Shock valves at the front of a machine's side wall empty into a return pipe, and draw oil back from it. Please design the section that climbs from the low run to the high one.

It starts at a flange block near the floor, which is the datum, and runs rearward. It ends at another block 2,580 mm further back and 1,850 mm up, entering that one level as well. Both lie 75 mm off the wall, in one plane.

A drive shelf juts from the wall from 2,300 mm back onward, about 300 to 350 mm up. Another upright pipe stands 1,920 mm back. Pressure is low but surges. For the pressure lines beside it we already buy 63.5 x 9.5 mm tube and have the bending tool, with a 200 mm radius. Quantity: 6 a year.

The pipe must climb between the neighbouring upright at 1,920 mm and the shelf at 2,300. I put the rise at 2,150 mm. That leaves 118 mm to the shelf and keeps the two uprights 230 mm apart, with room for clamps.

The path is then 2,150 mm level, 1,850 up and 430 level to the upper block. All of it lies in one plane, so the tube needs only a half turn between its two bends. With a 200 mm radius the last leg keeps 230 mm straight, enough to line up with its block.

Low pressure alone would allow a thinner wall. At six a year a separate tube size is not worth stocking, so I use the 63.5 x 9.5 mm tube of the pressure lines, in S235. Its 44 mm bore has no joints or sharp elbows to hinder oil drawn back in a surge.

The part in CadQuery (millimetres):

```python
"""Return riser. Y runs rearward and Z up; the pipe leaves the lower block, the brief's datum, at Y 3300, Z 300, and its middle line lies in X = 0."""

import cadquery as cq

BLOCK = 130
THICK_PIPE = 82.55
THIN_PIPE = 63.5
PIPE_BEND = 200
MAIN_END = 7990
SHORT_MAINS = (2660, 2500, 2340, 2150)
SHORT_MAIN_L = 1980
RISERS = ((3400, 830, 4780), (3560, 660, 4980), (3400, 490, 5220), (3300, 300, 5450))  # where each begins, and the y at which it rises to its main

PIPE_WALL = {THICK_PIPE: 12.7, THIN_PIPE: 9.525}

start, low, y = RISERS[3]
high = SHORT_MAINS[3]

path = (
    cq.Workplane("YZ")
    .moveTo(start, low)
    .lineTo(y - PIPE_BEND, low)
    .tangentArcPoint((y, low + PIPE_BEND), relative=False)
    .lineTo(y, high - PIPE_BEND)
    .tangentArcPoint((y + PIPE_BEND, high), relative=False)
    .lineTo(MAIN_END - SHORT_MAIN_L - BLOCK, high)
)

result = (
    cq.Workplane("ZX", origin=(0, start, low))
    .circle(THIN_PIPE / 2)
    .circle(THIN_PIPE / 2 - PIPE_WALL[THIN_PIPE])
    .sweep(path)
)
```
